Where a gym machine's cable is anchored, a bare steel stud sits within the user's reach. Cover it, and the first centimetre of cable after it, so that nobody knocks a hand on the metal edge.

The stud is 12 mm in diameter and 35 mm long from its shoulder, which lies against a bracket. The 5 mm coated cable leaves its far end in line. The cable's other end is still bare when the cover is fitted. A round bumper of 26 mm radius lies alongside, its axis parallel to the stud's and 44 mm away.

The cable's pull goes through the stud, so the cover carries nothing. It must stay put while the bracket swivels, and it gets wiped with disinfectant. We need 400 a year, two for each machine.

A length of rubber tube does this without a mould. It is cut from extruded stock and threaded on from the cable's bare end, so it needs no slit.

The bore is 11 mm, 8% less than the stud, so that the rubber grips it and needs neither glue nor a clip. The outside is 16 mm, and nearly 17 mm once stretched over the stud, which leaves a wall of just over 2 mm on the metal and over 9 mm of room to the bumper.

Extruded tube needs a bore that small. At this size the bore commonly varies by 0.5 mm either way, so if it were only 3%, or 0.36 mm, under the stud, some covers would slide off along the cable. From 11 mm it may come out at 11.5 mm, which is still 4% less than the stud, or at 10.5 mm, which goes on with soapy water.

The tube is 45 mm long. It starts at the stud's shoulder, covers all 35 mm and runs 10 mm past the end, over the edge where the cable comes out. There it stands clear of the 5 mm cable, which can bend a little without rubbing.

CAD program (OpenSCAD, mm):

```openscad
// Cable cover.

$fn = 96;

grip = 1;  // bore under the stud's diameter; an extruded bore varies by 0.5 either way
stud_d = 12;
sleeve_d = 16;
sleeve_l = 45;

outside = sleeve_d;
bore = stud_d - grip;
length = sleeve_l;

eps = 0.01;

difference() {
    cylinder(d = outside, h = length);
    translate([0, 0, -eps])
        cylinder(d = bore, h = length + 2 * eps);
}
```
